- Two 8 mm motor leads pass through the hollow shaft of a robot's forearm drive. The shaft spins at up to 6,000 rpm and must never touch them.
- This part shields the leads and turns slowly with the forearm, ±200°.
- Positions along the axis, from the front face of the reducer's output: a 20.05 mm bore from 0 to 42 mm, which turns with the forearm and holds the part; a fixed plain bearing of 20.15 mm bore from 417 to 427 mm.
- Between them the spinning parts leave a bore of 23 mm at the narrowest.
- Load: the leads' weight and their twisting.
- Dry, closed in, no access for service.

A thin tube is all that fits: the leads need 16 mm side by side, and the spinning bore leaves 23 mm. A standard 20 x 1 mm tube gives 18 mm inside, and 1.5 mm of air to the rotor all round.

The length is 426 mm. It starts flush with the reducer's front face and ends 9 mm inside the 10 mm long bearing, so it is carried at both ends. The front end is bonded into the output's bore, where 0.05 to 0.15 mm of play, depending on the tube, is filled by a retaining compound made for such gaps.

Over the free span of about 375 mm the tube sags by only a few thousandths of a millimetre under itself and the leads, so the air gap holds.

Stainless 304 won't rust in the bearing or shed scale on the leads. Standard tube of this size is commonly held only to ±0.1 mm outside, and at 20.1 mm it won't enter the 20.05 mm bore, through which its whole length is pushed in. So tube that measures over 20.00 mm is ground down to 19.95 to 20.00 mm along its whole length; thinner tube, down to 19.90 mm, is used as it comes. It is sawn to length and deburred, and needs no other feature.

The model, in FreeCAD:

```python
"""Cable sleeve."""

import FreeCAD as App
import Part
from FreeCAD import Vector

SLEEVE_D, SLEEVE_WALL, SLEEVE_L = 20, 1, 426  # bonded in the reducer's output and carried by the plain bearing at the other end, 1.5 clear of the spinning parts


def make_ring(bore, outside, width):
    """A plain ring or tube; width is its length along z."""
    return Part.makeCylinder(outside / 2, width).cut(Part.makeCylinder(bore / 2, width))


result = make_ring(SLEEVE_D - 2 * SLEEVE_WALL, SLEEVE_D, SLEEVE_L)
Part.show(result)
```
